Turning this shaft by half a turn lifts the bed of a pump head, so that a tube can be laid in: a hand lever drives it, and a crank on its rear end does the lifting. Measured forward from the fixed wall behind it, the 3 mm thick crank must lie between 0 and 3.3 mm, with a 7 mm hole flatted 2.5 mm from its centre on the lever's side; the bed block's 9 mm bore runs from 3.3 to 25.5 mm, broken from 15.5 to 22.5 mm by the lever's channel. The lever stands square to the shaft at 19 mm, with a 6 mm rod whose shoulder seats 2.5 mm from the axis and an M5 thread reaching 3.7 mm past it, and brings up to 22 N at 44.75 mm, or about 1 N m. It is worked at each tube change, and 2,000 are made a year.

The shaft carries about 1 N m from lever to crank and turns by hand, so a plain journal in the block's bore will do. I turn it from stainless 303, to 8.96 mm for the 9 mm bore. The diameter follows from the lever: its shoulder needs a 6.5 mm spot face 2.5 mm from the axis, where this shaft is 7.4 mm wide and a 7 mm shaft would be only 4.9 mm.

The M5 thread is relieved down to 1.2 mm from the axis, so the shoulder can seat before the lever's thread runs out. About 4.4 mm of full thread still holds.

At the rear a 7.03 mm seat, 3 mm long, presses into the crank, and its flat fixes the angle. Flat and lever hole face the same way and are cut in one set-up, so no error of clamping comes between them. A 6 mm round fits within the flatted seat: 16 x 985 / (pi x 6³) = 23 MPa in shear, which is low.

CAD program (FreeCAD, mm):

```python
"""Camshaft. The flat for the crank faces the same way as the lever's hole.

z runs rearward, and the fixed wall behind the crank lies at z = 43.
"""

import FreeCAD as App
import Part
from FreeCAD import Vector

PLAY = 0.2
HOOD_D = 17.5
CHANNEL = (20.5, 27.5)
BASE_D = 43
DISC_T = 3
TIGHT, RUNNING = 0.03, 0.04  # interference of press fits, and play of pins in reamed holes
CAM_D = 9
CAM_SEAT = 7
CAM_FLAT = 2.5
LEVER_Y = sum(CHANNEL) / 2
CAM_ENDS = (HOOD_D + 0.5, BASE_D - PLAY)
LEVER_THREAD = 5
LEVER_SEAT = 2.5
SPOT_FACE = 6.5
RUN_OUT = 1.3


def turned(*outline):
    """A round piece from its outline of (diameter, z)."""
    points = [Vector(d / 2, 0, z) for d, z in outline]
    profile = Part.Face(Part.makePolygon(points + points[:1]))
    return profile.revolve(Vector(0, 0, 0), Vector(0, 0, 1), 360)


def camshaft_outline():
    (first, last), journal, seat = CAM_ENDS, CAM_D - RUNNING, CAM_SEAT + TIGHT
    return [(journal - 1, first), (journal, first + 0.5), (journal, last - DISC_T), (seat, last - DISC_T), (seat, last - 0.3), (seat - 0.6, last)]


camshaft = turned((0, CAM_ENDS[0]), *camshaft_outline(), (0, CAM_ENDS[1]))
camshaft = camshaft.cut(Part.makeBox(CAM_D, CAM_D, DISC_T, Vector(CAM_FLAT, -CAM_D / 2, CAM_ENDS[1] - DISC_T)))

lever_start, inward = Vector(CAM_D / 2, 0, LEVER_Y), Vector(-1, 0, 0)
camshaft = camshaft.cut(Part.makeCylinder(SPOT_FACE / 2, CAM_D / 2 - LEVER_SEAT, lever_start, inward))
camshaft = camshaft.cut(Part.makeCylinder(LEVER_THREAD / 2, 2 * CAM_D, lever_start, inward))
camshaft = camshaft.cut(Part.makeCylinder(LEVER_THREAD / 2 + 0.05, CAM_D / 2 - LEVER_SEAT + RUN_OUT, lever_start, inward))

result = camshaft.removeSplitter()
Part.show(result)
```
